A propeller motor's rotor turns on this shaft. Distances run from the propeller's seat toward the motor's mount.

- Propeller, on the other side of the seat: 10 mm centring bore, 8 mm deep.
- Fan cover: 106.4 mm across, its face 5.5 mm from the seat. Set down without its propeller, the motor leans 14° and rests on the cover's edge and the shaft's end.
- Rotor cap: bore 14 mm from 2.2 to 14 mm, its front edge chamfered 0.5 mm, with a recess 18.2 mm across in front of it.
- Spring washer, 12.3 mm bore: 14 to 15.5 mm.
- Main bearing, 12 mm bore: 15.5 to 23.5 mm.
- Thrust bearing, 9 mm bore: 37.5 to 45.5 mm. It needs a shoulder of at least 11 mm and is clamped by a washer and an M5 x 10 screw.
- Both bearings are in place before the shaft slides in, from the propeller's end.
- 183 N pulls the cap toward the propeller. Drive torque does not pass through.
- Wet, corrosive mist. As light as is practical. 200,000 a year.

Thrust must not rest on a press fit, so the shaft has a head, 18 mm across and 2 mm thick, that the cap pulls against. Behind it a 14.04 mm seat is pressed into the 14 mm bore.

From there the diameters only step down, because the shaft enters through the main bearing: 11.99 mm in that bearing, 11.9 mm between the two, 8.99 mm in the thrust bearing. The shoulder at the last step is flat to 11.3 mm after its chamfer, just over the 11 mm asked. The shaft ends 0.3 mm inside the bearing's face, so the washer clamps the ring and not the shaft.

At the weakest section, 9 mm round a 5 mm thread, 183 N makes 4 MPa. Wear and rust matter more, so it is stainless 420, turned, hardened, and ground on its seats. A 10 mm pilot stands 6.6 mm into the propeller. A 6 mm hole, 22 mm deep, saves weight.

The model, in OpenSCAD:

```openscad
// Shaft. z runs along it toward the motor's mount; the propeller's seat is at z = -36.

$fn = 96;
eps = 0.01;

LEAD_IN = 0.3;
// 629 and 6001: bore, outside, width
TOP_BEARING = [9, 26, 8];
LOW_BEARING = [12, 28, 8];
TOP_BEARING_Z = 1.5;
LOW_BEARING_Z = -20.5;
CAP_SEAT_Z = TOP_BEARING_Z + TOP_BEARING[2];
TOP_JOURNAL_D = TOP_BEARING[0] - 0.01;
LOW_JOURNAL_D = LOW_BEARING[0] - 0.01;
WAVE_FITTED = 1.5;
LOW_SEAT_Z = LOW_BEARING_Z + LOW_BEARING[2];
WELL_Z = LOW_BEARING_Z - WAVE_FITTED;
SHAFT_SEAT_D = 14;
SHAFT_PRESS = 0.04;
SHAFT_HEAD_D = 18;
SHAFT_HEAD = 2;
HEAD_ROOT = 0.4;
// the body passes through the 6001, and its end is the 629's abutment
SHAFT_BODY_D = 11.9;
SHAFT_END = CAP_SEAT_Z - 0.3;
PILOT_D = 10;
LIGHTEN_D = 6;
LIGHTEN_DEPTH = 22;
END_THREAD = 5;
END_DEPTH = 10;
PROP_SEAT_Z = -36;
FAN_D = 106.4;
FAN_Z = -29.4;
FAN_T = 1.1;
LEAN = 14;
FAN_END = FAN_Z - FAN_T;
PILOT_END = round(10 * (FAN_END - (FAN_D / 2 - PILOT_D / 2 + LEAD_IN) * tan(LEAN))) / 10;

// The shaft's half section (r, z), from the propeller's pilot to the screw end.
module shaft_profile() {
    c = LEAD_IN;
    head_z = PROP_SEAT_Z + 0.2;
    pilot = PILOT_D / 2;
    head = SHAFT_HEAD_D / 2;
    seat = (SHAFT_SEAT_D + SHAFT_PRESS) / 2;
    low = LOW_JOURNAL_D / 2;
    body = SHAFT_BODY_D / 2;
    top = TOP_JOURNAL_D / 2;

    polygon([
        [0, PILOT_END],
        [pilot - c, PILOT_END],
        [pilot, PILOT_END + c],
        [pilot, head_z],
        [head, head_z],
        [head, head_z + SHAFT_HEAD],
        [seat + HEAD_ROOT, head_z + SHAFT_HEAD],
        [seat, head_z + SHAFT_HEAD + HEAD_ROOT],
        [seat, WELL_Z - 0.8],
        [seat - c, WELL_Z],
        [low, WELL_Z],
        [low, LOW_SEAT_Z + 0.5],
        [body, LOW_SEAT_Z + 1.5],
        [body, TOP_BEARING_Z - 0.8],
        [body - c, TOP_BEARING_Z],
        [top, TOP_BEARING_Z],
        [top, SHAFT_END - 0.5],
        [top - c, SHAFT_END],
        [0, SHAFT_END]
    ]);
}

module shaft() {
    difference() {
        rotate_extrude() shaft_profile();
        translate([0, 0, SHAFT_END - END_DEPTH])
            cylinder(d = END_THREAD, h = END_DEPTH + eps);
        translate([0, 0, PILOT_END - eps])
            cylinder(d = LIGHTEN_D, h = LIGHTEN_DEPTH + eps);
    }
}

shaft();
```
